Design the motor's rear end plate, which carries a bearing in front and the encoder behind. Datum: shaft axis and the plane where the cover rests; heights count rearward, in mm.

- Housing: bore 76.2 H7, ends at -3.6. Four M3 through screws, radius 42.1, at 25, 115, 205 and 295 degrees.
- Bearing: 32 x 10, rear face at -1, held both ways. 62 N radial, 174 N rearward.
- Winding: radii 25 to 35 up to -6.2, and out to 37.7 up to -7.3.
- Encoder hub: 14 across, turning.
- Board: underside at 4.5, a 20 wide U-slot to centre; M2.5 at (2.5, 20.9), (22.3, -1.8), (1.8, -22.3).
- Cover: 86.8 round, wall 2, flat at y = 34.8, scallops of radius 5.7 about the through screws at 25, 205 and 295 degrees, cut back where the cable leaves, to 19.7 from the axis along the cable's heading and, on the cable's side, in to 18 from the axis across it; M3 at (±37.5, 0), (0, -37.5), (8.8, 28.8), seats at 3.95.
- Phase socket: 6 x 12 at radius 30.5, 242 degrees; flange at 2.5, M2.5 at ±9.3.
- Earth: M3, radius 21.5, 236 degrees.
- Cable: 14.4 x 10, centre height 8.4, gripped at (-24.8, 13.9), heading 75 degrees; its grommet in the cover's wall reaches in to 15.8 from the axis along that heading.

12,000 a year, in dust.

So many seats at different heights on one plate call for a casting, and A380 die-cast with a straight pull forms every boss at once. Machining then turns the fits, mills the seats, and drills and taps the holes.

Spigot and bearing pocket are turned in one chucking, so the bearing lies true to the housing. The hub is 37 mm across and reaches 14.7 mm forward, inside the winding. A floor behind the bearing takes the 174 N, and a circlip groove in front stops it from creeping out. The 16 mm hole clears the encoder's hub by 1 mm all round.

Behind the 2.5 mm web, a milled pilot of 19.96 mm centres the board's slot. A rib 3.65 mm high and two posts form the lower half of the cable's clamp. The phase socket's window widens toward the winding, so that leads feed in easily, and one large corner keys it. A tongue 1.6 mm high centres the cover and makes the dust's way in crooked.

The part in CadQuery (millimetres):

```python
"""Rear bell."""

import math
import cadquery as cq

FLANGE = 86.9
HOUSING_BACK = 67.4
BELL_BACK = 71
BELL_RIM = BELL_BACK - HOUSING_BACK
REAR_BEARING_AT = 60
STOCK, DRAFT, CORE_DRAFT, LEAD_IN, ROOT = 0.4, 1.5, 3, 0.5, 0.4
CAST_FILLET = 0.8
REAR_SPIGOT_H = 3.5
SPIGOT_BORE = 71.2
SPIGOT_PLAY = 0.01
RIB_W = 2
BELL_D, BELL_DIAGONAL, BELL_CORNER = 90.6, 88.8, 12
BELL_WEB, REAR_HUB_D, REAR_HUB_L, REAR_BOSS_H, REAR_HOLE = 2.5, 37, 14.7, 2, 16
REAR_RELIEF_D, REAR_RELIEF, REAR_RIBS, REAR_RIB_ANGLE, REAR_RIB_H = 24, 0.8, 3, 95, 2
TONGUE_W, TONGUE_H, TONGUE_PLAY = 1.5, 1.6, 0.15  # centres the cover, and keeps dust from its joint
BODY_SCREW_R = 42.1
BODY_SCREW_ANGLE = 25
M3 = 3
M3_CLEAR = 3.4
M2_5 = 2.5
M2_5_TAP = 2.05
STATOR_BORE = 76.2
REAR_BEARING = (12, 32, 10)
POCKET_PLAY = 0.016
CLIP_GROOVE_D = 33.7
CLIP_GROOVE_W = 1.3
COVER_D = 86.8
COVER_WALL = 2
COVER_FLAT = 34.8
SCALLOP_R, SCALLOP_EDGE, FLAT_EDGE, RECESS_EDGE = 5.7, 3, 6, 1.5
COVER_BOSS_D = 6
COVER_BOSS_H = 4
COVER_DRAW = 0.05  # the bosses are faced so much low, so that the cover's rim seats first
COVER_SCREW_R = 37.5
COVER_SCREWS = [(COVER_SCREW_R, 0, 0), (8.8, 28.8, 90),
                (-COVER_SCREW_R, 0, 180), (0, -COVER_SCREW_R, 270)]  # x, y, angle by which a notch in the spigot is turned
EXIT_TURN, RECESS_WALL, RECESS_FLOOR, EXIT_X, EXIT_H = -15, -18, 19.7, -27.5, 8.4
SLEEVE_EXIT = (7.2, 5)
CLAMP_Y = 7
CLAMP_TURN = 22
CLAMP_SPAN = 21.2
CLAMP_BITE = 0.25
CLAMP_POST_D, CLAMP_RIB_W, CLAMP_THREAD_L, CLAMP_HOLE_L = 5, 4, 7.3, 8.5
CLAMP_AT, CLAMP_RIB_H = EXIT_H + SLEEVE_EXIT[1] - CLAMP_BITE, EXIT_H - SLEEVE_EXIT[1] + CLAMP_BITE
GROMMET_TOP = 6.2
GROMMET_LIP_T = 1.5
ENCODER_TURN = 45
BOARD_AT = 4.5
BOARD_SLOT = 20
BOARD_HOLES, BOARD_BOSS_D = [(16.5, 13), (14.5, -17), (-14.5, -17)], 5.5
BOARD_PILOT_D, BOARD_PILOT_FROM, BOARD_PILOT_TOP = BOARD_SLOT - 0.04, 4, 5.8
EARTH_R, EARTH_ANGLE, EARTH_BOSS_D, EARTH_BOSS_H = 21.5, 236, 7, 3
PHASE_R = 30.5
PHASE_ANGLE = 242
PHASE_WINDOW = (6, 12)
PHASE_PLAY = 0.3
PHASE_PAD_H = 2.5
PHASE_PAD = (9.6, 25)
PHASE_SCREW_Y = 9.3


def polar(r, angle):
    return r * math.cos(math.radians(angle)), r * math.sin(math.radians(angle))


def lean(depth, draft=DRAFT):
    return depth * math.tan(math.radians(draft))


def turn(angle):
    return cq.Location((0, 0, 0), (0, 0, 1), angle)


def near(point):
    return cq.selectors.NearestToPointSelector((point[0], point[1], 0))


def plan(place, *points):
    """x and y of points that are given in a placed frame."""
    return [(place * cq.Location(cq.Vector(*p))).toTuple()[0][:2] for p in points]


def outline(points):
    """A polygon; a third number in a point is that corner's radius."""
    s = cq.Sketch().face(cq.Wire.makePolygon([cq.Vector(*p[:2]) for p in points], close=True))
    for p in points:
        if len(p) > 2:
            s.vertices(near(p)).fillet(p[2]).reset()
    return s


def half_section(points):
    """Radius and z of a round piece, to be revolved."""
    return cq.Workplane("XZ").placeSketch(outline(points))


def drafted(prism, angle):
    """A prism that stands on z = 0 and has a smooth outline, with its walls leaning in from the foot up."""
    height = prism.faces(">Z").val().Center().z
    rise, inward = cq.Vector(0, 0, height), lean(height, angle)
    low, high, sides = [], [], []
    for wall in prism.faces("not |Z").vals():
        foot = min(wall.Edges(), key=lambda e: e.Center().z)
        points = [foot.startPoint(), foot.positionAt(0.5), foot.endPoint()]
        raised = [p + rise - wall.normalAt(p).normalized() * inward for p in points]
        for edges, (a, b, c) in ((low, points), (high, raised)):
            straight = foot.geomType() == "LINE"
            edges.append(cq.Edge.makeLine(a, c) if straight else cq.Edge.makeThreePointArc(a, b, c))
        sides.append(cq.Face.makeRuledSurface(low[-1], high[-1]))
    ends = [cq.Face.makeFromWires(cq.Wire.combine(edges, 1e-5)[0]) for edges in (low, high)]
    return cq.Workplane(obj=cq.Solid.makeSolid(cq.Shell.makeShell(sides + ends)))


BODY_SCREWS = [polar(BODY_SCREW_R, BODY_SCREW_ANGLE + 90 * k) for k in range(4)]
BOARD_SCREWS = plan(turn(ENCODER_TURN), *BOARD_HOLES)
PHASE_PLACE = turn(PHASE_ANGLE) * cq.Location((PHASE_R, 0, 0))
PHASE_SCREWS = plan(PHASE_PLACE, (0, -PHASE_SCREW_Y), (0, PHASE_SCREW_Y))
CLAMP_PLACE = turn(EXIT_TURN) * cq.Location((EXIT_X, CLAMP_Y, 0)) * turn(CLAMP_TURN)
CLAMP_SCREWS = plan(CLAMP_PLACE, (-CLAMP_SPAN / 2, 0), (CLAMP_SPAN / 2, 0))
EARTH_SCREW = polar(EARTH_R, EARTH_ANGLE)
FACED_BOSSES = [([(x, y) for x, y, _ in COVER_SCREWS], COVER_BOSS_D, COVER_BOSS_H - COVER_DRAW), (BOARD_SCREWS, BOARD_BOSS_D, BOARD_AT),
                ([EARTH_SCREW], EARTH_BOSS_D, EARTH_BOSS_H), (CLAMP_SCREWS, CLAMP_POST_D, CLAMP_AT)]  # places, diameter, height
REAR_FLOOR = REAR_BEARING_AT + REAR_BEARING[2] - BELL_BACK
REAR_SEAT_FROM = REAR_BEARING_AT - BELL_BACK
GROMMET_NECK = COVER_WALL + lean(EXIT_H + GROMMET_TOP)


def boss(d, height):
    foot = d / 2 + lean(height)
    return half_section([(0, -1), (foot + 1, -1), (foot + 1, -0.1), (foot, -0.1, CAST_FILLET), (d / 2, height), (0, height)]).revolve()


def rear_tongue():
    """Just inside the cover's wall; at the pigtail it steps in and backs the grommet."""
    inset, behind = COVER_WALL + TONGUE_PLAY, GROMMET_NECK + GROMMET_LIP_T - COVER_WALL
    room = cq.Workplane().placeSketch(cover_outline(inset + TONGUE_W, behind)).extrude(TONGUE_H)
    tongue = cq.Workplane().placeSketch(cover_outline(inset, behind)).extrude(TONGUE_H)
    return drafted(tongue, 2 * CORE_DRAFT).cut(drafted(room, -2 * CORE_DRAFT))


def meets_rib(edge):
    """The edges where a rib runs into the web, the hub or the spigot."""
    x, y, z = edge.Center().toTuple()
    r, pitch = math.hypot(x, y), 360 / REAR_RIBS
    aside = (math.degrees(math.atan2(y, x)) - REAR_RIB_ANGLE + pitch / 2) % pitch - pitch / 2
    own = REAR_HUB_D / 2 + 1 < r < SPIGOT_BORE / 2 - 1 and z < -BELL_WEB - REAR_RIB_H / 2
    return REAR_HUB_D / 2 - 1 < r < SPIGOT_BORE / 2 + 1 and abs(r * math.sin(math.radians(aside))) < RIB_W / 2 + 0.2 and not own


def rear_casting():
    face, spigot_end, hub_end = -BELL_RIM - STOCK, -BELL_RIM - REAR_SPIGOT_H - STOCK, -REAR_HUB_L - STOCK
    spigot, room, pocket = STATOR_BORE / 2 + STOCK, SPIGOT_BORE / 2, REAR_BEARING[1] / 2 - STOCK
    hub, foot, floor = REAR_HUB_D / 2, REAR_HUB_D / 2 + lean(REAR_HUB_L - BELL_WEB), REAR_FLOOR - STOCK
    pilot, hole = BOARD_PILOT_D / 2 + STOCK, REAR_HOLE / 2 - STOCK
    rim = (
        cq.Sketch()
        .circle(BELL_D / 2)
        .rect(FLANGE, FLANGE, mode="i")
        .rect(BELL_DIAGONAL, BELL_DIAGONAL, 45, mode="i")
        .vertices()
        .fillet(BELL_CORNER)
        .reset()
    )
    casting = drafted(cq.Workplane().placeSketch(rim).extrude(-face), DRAFT).translate((0, 0, face))
    casting = casting.faces(">Z").edges().fillet(0.4)
    # spigot, room for the leads, bearing hub, the board's pilot and ribs
    casting = casting.union(half_section([(0, face), (spigot + 0.15, face), (spigot, spigot_end), (0, spigot_end)]).revolve())
    casting = casting.cut(half_section([(0, -BELL_WEB), (room - 0.3, -BELL_WEB, CAST_FILLET), (room, spigot_end), (0, spigot_end)]).revolve())
    casting = casting.union(
        half_section([(0, hub_end), (hub, hub_end), (foot, -BELL_WEB, CAST_FILLET), (foot + 1, -BELL_WEB), (foot + 1, 0),
                      (hub - 0.9, 0, 0.6), (hub - 1, REAR_BOSS_H), (pilot + lean(BOARD_PILOT_TOP - REAR_BOSS_H, CORE_DRAFT), REAR_BOSS_H, CAST_FILLET),
                      (pilot, BOARD_PILOT_TOP), (0, BOARD_PILOT_TOP)]).revolve())
    rib_l, rib_w, rib_h = room - hub + 1, RIB_W + 0.4, BELL_WEB + REAR_RIB_H - 1
    narrower = 2 * lean(rib_h, CORE_DRAFT)
    rib = (
        cq.Workplane("XY", origin=(0, 0, -1))
        .rect(rib_l, rib_w)
        .workplane(offset=-rib_h)
        .rect(rib_l - narrower, rib_w - narrower)
        .loft(ruled=True)
        .val()
    )
    ribs = cq.Workplane().polarArray((hub + room) / 2, REAR_RIB_ANGLE, 360, REAR_RIBS).eachpoint(lambda place: rib.moved(place))
    casting = casting.union(ribs)
    casting = casting.edges().filter(meets_rib).fillet(0.6)
    # cored bearing pocket and the hole behind it
    casting = casting.cut(
        half_section([(0, hub_end), (pocket, hub_end), (pocket - lean(floor - hub_end, 2.7), floor, CAST_FILLET),
                      (REAR_RELIEF_D / 2 - STOCK, floor), (REAR_RELIEF_D / 2 - 2 * STOCK, floor + REAR_RELIEF), (hole, floor + REAR_RELIEF),
                      (hole - lean(BOARD_PILOT_TOP, 3.5), BOARD_PILOT_TOP), (0, BOARD_PILOT_TOP)]).revolve())
    # bosses for cover, board and earth lug
    for x, y, _ in COVER_SCREWS:
        casting = casting.union(boss(COVER_BOSS_D, COVER_BOSS_H + STOCK).translate((x, y, 0)))
    for x, y in BOARD_SCREWS:
        casting = casting.union(boss(BOARD_BOSS_D, BOARD_AT + STOCK).translate((x, y, 0)))
    casting = casting.union(boss(EARTH_BOSS_D, EARTH_BOSS_H + STOCK).translate((*EARTH_SCREW, 0)))
    # the cord clamp's posts and rib, and the phase socket's pad
    casting = casting.union(cq.Workplane(cq.Plane(CLAMP_PLACE)).rect(CLAMP_SPAN, CLAMP_RIB_W).extrude(CLAMP_RIB_H, taper=CORE_DRAFT))
    for x, y in CLAMP_SCREWS:
        casting = casting.union(boss(CLAMP_POST_D, CLAMP_AT + STOCK).translate((x, y, 0)))
    pad = cq.Workplane().slot2D(PHASE_PAD[1], PHASE_PAD[0], 90).extrude(PHASE_PAD_H + STOCK)
    casting = casting.union(cq.Workplane(obj=drafted(pad, CORE_DRAFT).val().moved(PHASE_PLACE)))
    casting = casting.union(rear_tongue())
    # the spigot is notched where the tapped holes for the cover's screws come through
    notch = (
        cq.Workplane("XY", origin=(COVER_SCREW_R, 0, spigot_end))
        .rect(5.6, 6)
        .extrude(-spigot_end - BELL_RIM + 0.3, taper=2 * CORE_DRAFT)
    )
    for x, y, way in COVER_SCREWS:
        if math.hypot(x, y) > room:
            casting = casting.cut(notch.rotate((0, 0, 0), (0, 0, 1), way))
    return casting.cut(phase_window())


def phase_window():
    """Wider toward the winding, whose leads are fed through it."""
    grow = PHASE_PLAY + lean(BELL_WEB + PHASE_PAD_H, CORE_DRAFT + 1)
    window = (
        cq.Workplane()
        .placeSketch(keyed_outline(PHASE_WINDOW[0] + 2 * grow, PHASE_WINDOW[1] + 2 * grow))
        .extrude(BELL_WEB + PHASE_PAD_H + STOCK)
    )
    return cq.Workplane(obj=drafted(window, CORE_DRAFT + 1).val().moved(PHASE_PLACE * cq.Location((0, 0, -BELL_WEB))))


def keyed_outline(w, l):
    """A rectangle with one large corner, so that it goes in one way only."""
    return outline([(-w / 2, -l / 2, 0.8), (w / 2, -l / 2, 0.8), (w / 2, l / 2, 2.5), (-w / 2, l / 2, 0.8)])


def rear_bell_cuts():
    """The turned faces as radius and z, each in the tool's order: spigot side, bore."""
    spigot, pocket, end = (STATOR_BORE - SPIGOT_PLAY) / 2, (REAR_BEARING[1] + POCKET_PLAY) / 2, -BELL_RIM - REAR_SPIGOT_H
    return ([(SPIGOT_BORE / 2 - 1, end), (spigot - LEAD_IN, end), (spigot, end + LEAD_IN), (spigot, -BELL_RIM, ROOT), (BELL_D / 2 + 1, -BELL_RIM)],
            [(REAR_HUB_D / 2 + 1, -REAR_HUB_L), (pocket + LEAD_IN, -REAR_HUB_L), (pocket, LEAD_IN - REAR_HUB_L), (pocket, REAR_FLOOR, ROOT),
             (REAR_RELIEF_D / 2, REAR_FLOOR), (REAR_RELIEF_D / 2 - STOCK, REAR_FLOOR + REAR_RELIEF), (REAR_HOLE / 2, REAR_FLOOR + REAR_RELIEF),
             (REAR_HOLE / 2, BOARD_PILOT_TOP + 1)])


def cover_outline(inset, deeper=0):
    """Round, with a flat top, a scallop at three body screws, and the pigtail's recess at the fourth."""
    r, blend = COVER_D / 2 - inset, max(SCALLOP_EDGE - inset, 0.5)
    wall, floor = RECESS_WALL + inset, RECESS_FLOOR - inset - deeper
    corner, brink = plan(turn(EXIT_TURN), (wall, floor), (wall, COVER_FLAT))
    recess = turn(EXIT_TURN) * cq.Location((wall - COVER_D / 2, floor + COVER_D / 2, 0))
    s = cq.Sketch().circle(r)
    s.push([(0, COVER_FLAT - inset + COVER_D / 2)]).rect(COVER_D, COVER_D, mode="s").reset()
    s.vertices(near((r, COVER_FLAT))).fillet(FLAT_EDGE - inset).reset()
    s.push([recess]).rect(COVER_D, COVER_D, mode="s").reset()
    s.vertices(near(corner)).fillet(0.5 + inset).reset()
    s.vertices(near(brink)).fillet(RECESS_EDGE).reset()
    s.vertices("<X").fillet(blend).reset()  # the recess's shoulder
    for k in (0, 2, 3):
        s.push([BODY_SCREWS[k]]).circle(SCALLOP_R + inset, mode="s").reset()
        for side in (-12, 12):
            s.vertices(near(polar(r, BODY_SCREW_ANGLE + 90 * k + side))).fillet(blend).reset()
    return s.clean()


face, bore = rear_bell_cuts()
before = -REAR_HUB_L - 2
bell = rear_casting()
bell = bell.cut(half_section(face + [(face[-1][0], before), (face[0][0], before)]).revolve())
bell = bell.cut(half_section(bore + [(0, bore[-1][1]), (0, before), (bore[0][0], before)]).revolve())
bell = bell.cut(cq.Workplane("XY", origin=(0, 0, REAR_SEAT_FROM - CLIP_GROOVE_W)).circle(CLIP_GROOVE_D / 2).extrude(CLIP_GROOVE_W))
for places, d, top in FACED_BOSSES:
    bell = bell.cut(cq.Workplane("XY", origin=(0, 0, top)).pushPoints(places).circle(d / 2 + 0.5).extrude(1))
bell = bell.cut(
    cq.Workplane(cq.Plane(PHASE_PLACE * cq.Location((0, 0, PHASE_PAD_H))))
    .slot2D(PHASE_PAD[1], PHASE_PAD[0], 90)
    .extrude(1)
)
bell = bell.cut(
    cq.Workplane("XY", origin=(0, 0, BOARD_PILOT_FROM))
    .circle(BOARD_PILOT_D / 2 + 1)
    .circle(BOARD_PILOT_D / 2)
    .extrude(BOARD_PILOT_TOP)
)
for places, d in [(BODY_SCREWS, M3_CLEAR),
                  ([EARTH_SCREW] + [(x, y) for x, y, _ in COVER_SCREWS], M3),  # tapped M3
                  (BOARD_SCREWS + PHASE_SCREWS, M2_5)]:  # tapped M2.5
    bell = bell.cut(cq.Workplane().pushPoints(places).circle(d / 2).extrude(BOARD_AT, both=True))
thread, drilled = CLAMP_AT - CLAMP_THREAD_L, CLAMP_AT - CLAMP_HOLE_L
blind = half_section([(0, CLAMP_AT), (M2_5 / 2, CLAMP_AT), (M2_5 / 2, thread), (M2_5_TAP / 2, thread), (M2_5_TAP / 2, drilled),
                      (0, drilled - lean(M2_5_TAP / 2, 31))]).revolve()
for x, y in CLAMP_SCREWS:  # tapped M2.5
    bell = bell.cut(blind.translate((x, y, 0)))

result = bell
```
